Two of these shoes, on opposite sides of a row of magnets, make up the rotor of a magnetic lifter. Each passes flux from the magnets to a steel pole across a small air gap. Take the rotor's axis as datum.

The rotor turns in a 42 mm bore, and the air gap at the closest place must be 0.2 to 0.3 mm. The magnets are 12 mm thick and 38 mm high, centred on the axis, with 0.15 mm of glue on each face. At both ends the shoe is welded to a stainless tongue 12.3 mm thick, whose collar starts 65 mm from the rotor's middle. The crown has to run true with journals that are ground after this welding.

As a shoe's edge leaves a pole, the pull must fade gradually, because a person turns the rotor by hand. Make 6,000 a year.

Flux decides the material: S235 mild steel, which also welds to the tongues. The shoe is cut from 35 mm round bar, 130 mm long to fit between the collars, and milled flat 6.15 mm from the axis to leave room for magnet and glue.

The bar is smaller than the bore and sits off centre. Only a band about 16 mm wide along the crown comes close to the pole, at a radius of 20.75 mm, which gives a gap of 0.25 mm. From there the bar's own curve falls away to 2.6 mm from the bore at the edges, so the pull fades without any extra machining.

The crown starts with 0.35 mm of stock. It is ground away on the welded rotor, in one holding with the journals, so weld distortion does not reach the air gap. The shoe is blackened after welding.

CAD program (OpenSCAD, mm):

```openscad
// Pole shoe. About the rotor's axis. The bar is thinner than the bore, so the edges lie 2.6 from it and leave the poles gently.

$fn = 96;

LENGTH = 156;
BORE_D = 42;
MAGNET_T = 12;
GLUE = 0.15;
MAGNET_GAP = MAGNET_T + 2 * GLUE;
AIR_GAP = 0.25;
SHOE_L = 130;
SHOE_BAR = 35;
CROWN_STOCK = 0.35;
SHOE_R = BORE_D / 2 - AIR_GAP;
SHOE_OFFSET = SHOE_R + CROWN_STOCK - SHOE_BAR / 2;
CHAMFER = 0.5;

module rotor() {
    rotate([0, 90, 0])
        cylinder(h = LENGTH, r = SHOE_R, center = true);
}

module above_magnet() {
    translate([-LENGTH / 2, -BORE_D / 2, MAGNET_GAP / 2])
        cube([LENGTH, BORE_D, BORE_D]);
}

module bar() {
    r = SHOE_BAR / 2;
    end = SHOE_L / 2;
    c = 2 * CHAMFER;

    translate([0, 0, SHOE_OFFSET])
        rotate([0, 90, 0])
            rotate_extrude()
                polygon([
                    [0, -end],
                    [r - c, -end],
                    [r, -end + c],
                    [r, end - c],
                    [r - c, end],
                    [0, end]
                ]);
}

module shoe() {
    intersection() {
        bar();
        rotor();
        above_magnet();
    }
}

shoe();
```
